A robot's front axle swings as one unit about a lengthwise pivot. This part joins its two motor brackets to the pivot block. Measure x forward from the wheel axle and y from the centreline.

- Pivot block below: 40 mm wide, from x = -40.5 to -28.5, M4 bolts at (-34.5, ±11.5).
- The block's two 3 mm dowels stand at (-34.5, ±6) and must hold the axle square within 0.2°.
- Motor brackets below: M3 at x = ±15, y = ±30 and ±53. Their play sets the toe of the wheels.
- Wheels: 75 mm in diameter, axle 32.6 mm below this part's underside, inner faces at y = ±77, 22 N upward on each at y = ±93.
- The fixed chassis ends at x = -45. This part rolls ±8° beside it and must never touch.
- Dry indoor use; keep it light.
- 2,000 pieces a year, with no press tool.

Everything enters through a block only 40 mm wide, so that sets the thickness. Two wheels give 44 N upward, which pulls the sheet off the block's front edge, so the bolts hold it, 34.5 mm behind the axle. Four holes on their line leave 24.4 mm of the 40 mm. In 1.9 mm sheet this is 44 x 34.5 / 14.7 = 103 MPa, still well under the 275 MPa or so of 6061-T6.

Laser cutting suits the volume and the many holes. The rear edge lies at x = -41, 4 mm clear of the fixed chassis at any roll angle, since the roll axis runs square to the gap. The sides step in to y = ±67 beside the wheels, 10 mm from their inner faces, with a 15 mm radius in each inner corner.

Squareness comes from one reamed 3.03 mm hole and one milled slot, 3.03 x 3.6 mm, in line with it: 0.03 mm of play over 12 mm is 0.14°. The bracket holes are 3.2 mm, to limit toe error. Further 3.4 mm holes are left for users.

The model, in CadQuery:

```python
"""Front plate. x = 0 lies 85 mm behind the wheel axle, y = 0 on the centreline, z = 0 on the underside."""

import cadquery as cq

AXLE_X = 85
SHEET = 1.9  # stock gauge for 2 mm plate
M3_CLOSE = 3.2
M3_CLEAR = 3.4
M4_CLEAR = 4.5
CORNER_R, WHEEL_BAY_R = 4, 15
WHEEL_BAY = (61, 67)
FRONT_HALF = [(44, 82), (53, 82), WHEEL_BAY, (112, 67), (138, 42)]
AXLE_HOLE_D = 13
FRONT_SPARE = [(63, 19), (77, 19), (67, 0), (104, 9), (122, 30), (119, 14), (125.5, 14), (127, 0), (133, 20)]
BRACKET_HOLES = [(x, y) for x in (-15, 15) for y in (53, 30)]  # from the axle, from the centreline
REAR_BLOCK_X, REAR_BLOCK_T, FRONT_BLOCK_T = 19.5, 16, 12
THRUST_T = 9
FRONT_BLOCK_X = REAR_BLOCK_X + REAR_BLOCK_T + THRUST_T
BLOCK_BOLT_Y = 11.5
FRONT_BLOCK_BOLTS = [(FRONT_BLOCK_X + FRONT_BLOCK_T / 2, side * BLOCK_BOLT_Y) for side in (-1, 1)]
DOWEL_Y = 6
DOWEL_SLIP_HOLE = 3.03
DOWEL_SLOT_L = 3.6  # each plate takes one dowel in a hole and the other in a slot that points at it
FRONT_DOWELS = [(FRONT_BLOCK_BOLTS[0][0], side * DOWEL_Y) for side in (-1, 1)]


def both_sides(points):
    return sorted({(x, side * y) for x, y in points for side in (-1, 1)})


def shifted(points, by):
    return [(x + by[0], y + by[1]) for x, y in points]


def bracket_holes(axle_x):
    return both_sides(shifted(BRACKET_HOLES, (axle_x, 0)))


def in_wheel_bay(edge):
    centre = edge.Center()
    return (round(centre.x, 3), round(abs(centre.y), 3)) == WHEEL_BAY


def deck(half):
    return (
        cq.Workplane("XY")
        .polyline([(x, -y) for x, y in half] + half[::-1])
        .close()
        .extrude(SHEET)
        .edges("|Z")
        .filter(lambda e: not in_wheel_bay(e))
        .fillet(CORNER_R)
        .edges("|Z")
        .filter(in_wheel_bay)
        .fillet(WHEEL_BAY_R)
    )


result = (
    deck(FRONT_HALF)
    .faces(">Z")
    .workplane(origin=(0, 0, 0))
    .pushPoints(both_sides(FRONT_SPARE))
    .hole(M3_CLEAR)
    .pushPoints(bracket_holes(AXLE_X))
    .hole(M3_CLOSE)
    .pushPoints(FRONT_BLOCK_BOLTS)
    .hole(M4_CLEAR)
    .pushPoints([FRONT_DOWELS[0]])
    .hole(DOWEL_SLIP_HOLE)
    .pushPoints([FRONT_DOWELS[1]])
    .slot2D(DOWEL_SLOT_L, DOWEL_SLIP_HOLE, 90)
    .cutThruAll()
    .pushPoints([(AXLE_X, 0)])
    .hole(AXLE_HOLE_D)
)
```
